We need a side wall that hides the wheels of a transfer cart and carries its lifting points and a stop button. Datum: the floor, and the middle of the cart's length. The cart is 3,100 long and its deck's top is 530 up. The wall's lower edge must keep 50 off the floor when the deck sinks by 15. Behind the wall, a beam runs from 263 to 517 up. Weld-on lifting rings go on the outside, 685 either side of the middle and 490 up; at worst one pulls with 21 kN. The stop button is at the middle, 203 up. A collar outside and a cover inside clamp the wall between them with three M4 screws on a circle of 54, one of them on top. Each seals with an O-ring of 41 bore, and the button's nut, 27 across flats, sits between them. Outdoor use, 120 a year.

The space between deck and floor allows 465 mm of height. Wide flat in mild steel is rolled at 457.2 x 6.35, so its two long edges come finished and only the ends are sawn, at 3,100. The lower edge then stands 73 above the floor, and 58 with the deck fully sunk.

The lifting rings need no holes. They are welded on where the beam lies directly behind, so the crane's pull goes into the beam and does not bend the sheet.

The only openings are for the stop button. A hole of 38 lets the nut through, whose corners measure 31, and still leaves the O-rings of 41 a flat face all round. Three 4.5 mm holes take the M4 screws. They lie outside the O-rings, so water that follows a screw stays out of the contacts.

CAD program (build123d, mm):

```python
"""Side skirt."""

from math import cos, radians, sin
from build123d import *

T6 = 6.35
CLEAR = {3: 3.4, 4: 4.5, 5: 5.5, 6: 6.6, 8: 9, 10: 11, 12: 13.5, 16: 18, 20: 22}
LENGTH = 3100
DECK_Z = 530
SKIRT_H = 457.2
SKIRT_Z = DECK_Z - SKIRT_H
SIDE_STOP_Z = 203
GUARD_RECESS = 38
GUARD_CIRCLE = 54
UP, DOWN = (Align.CENTER, Align.CENTER, Align.MIN), (Align.CENTER, Align.CENTER, Align.MAX)


def polar(r, angle):
    return r * cos(radians(angle)), r * sin(radians(angle))


def circle_of(d, count, start=0, about=(0, 0)):
    return [(about[0] + x, about[1] + y) for x, y in (polar(d / 2, start + 360 * i / count) for i in range(count))]


def moved(points, by):
    return [(x + by[0], y + by[1]) for x, y in points]


def block(w, h, z0, z1, at=(0, 0), mode=Mode.ADD):
    with Locations((*at, min(z0, z1))):
        Box(w, h, abs(z1 - z0), align=UP, mode=mode)


def holes(points, d, depth, face=Location(), z=0):
    """Holes that go down from height z on a face."""
    with Locations(*[face * Pos(x, y, z) for x, y in points]):
        Cylinder(d / 2, depth, align=DOWN, mode=Mode.SUBTRACT)


GUARD_SCREWS = circle_of(GUARD_CIRCLE, 3, 90)
SIDE_FACE = Rot(90, 0, 0)  # the -y face of a piece that lies along x

with BuildPart() as skirt:
    block(LENGTH, T6, SKIRT_Z, DECK_Z)
    holes([(0, SIDE_STOP_Z)], GUARD_RECESS, T6, SIDE_FACE, T6 / 2)
    holes(moved(GUARD_SCREWS, (0, SIDE_STOP_Z)), CLEAR[4], T6, SIDE_FACE, T6 / 2)

result = skirt.part
```
